- Keeps the palm's ear on its pivot pin, on the outside of a prosthetic hand's wrist.
- All distances are outward from the ear's outer face:
  - the ear is round, radius 8, and turns with the palm
  - the pin's split neck is 4.6 across
  - its two barbs have square backs at 3.2, are 5.5 across there, and end at 4.2
- Room: 16.8 across, round the pin's axis.
- It pushes on by hand, past the barbs. No working load acts along the pin, only knocks.
- Sleeves brush over it, so it shouldn't snag.
- Up to 40 °C, rain and sweat; 40 a year.

A plain ring does this job, since nothing pulls along the pin. It is 16 mm across, to cover the ear, and 4 mm thick.

The hole is 4.8 mm, so it clears the neck and leaves 0.35 mm under each barb. The floor round it is 2.9 mm thick against the 3.2 mm up to the barbs. That leaves 0.3 mm of end play, and the palm still turns freely. An 8.6 mm recess takes the barbs, so their tips hardly show and sleeves can't catch on them. The outer edge is rounded to 2.6 mm for the same reason, and a 0.3 mm chamfer at the inner mouth starts the barbs.

The pin does all the bending, so the cap can be stiff, cheap PLA. It is printed solid on its flat inner face, without support.

The model, in OpenSCAD:

```openscad
// Wrist cap.

$fn = 96;

SNUG = 0.1;  // from the recess's floor to the barbs' backs, when their tips are flush with the cap's outer face
LEAD_IN = 0.3;
EAR_R = 8;
WRIST_BARB_L = 1;
CAP_T = 4;
CAP_EDGE = 2.6;
CAP_RECESS = 8.6;
CAP_HOLE = 4.8;
CAP_FLOOR = CAP_T - WRIST_BARB_L - SNUG;

module cap() {
    rotate_extrude()
        polygon(concat(
            [
                [CAP_HOLE / 2 + LEAD_IN, 0],
                [EAR_R - LEAD_IN, 0],
                [EAR_R, LEAD_IN]
            ],
            // rounded outer edge
            [for (i = [0 : $fn / 4])
                let (a = i * 360 / $fn)
                [EAR_R - CAP_EDGE + CAP_EDGE * cos(a),
                 CAP_T - CAP_EDGE + CAP_EDGE * sin(a)]],
            // recess and hole
            [
                [CAP_RECESS / 2, CAP_T],
                [CAP_RECESS / 2, CAP_FLOOR],
                [CAP_HOLE / 2, CAP_FLOOR],
                [CAP_HOLE / 2, LEAD_IN]
            ]
        ));
}

cap();
```
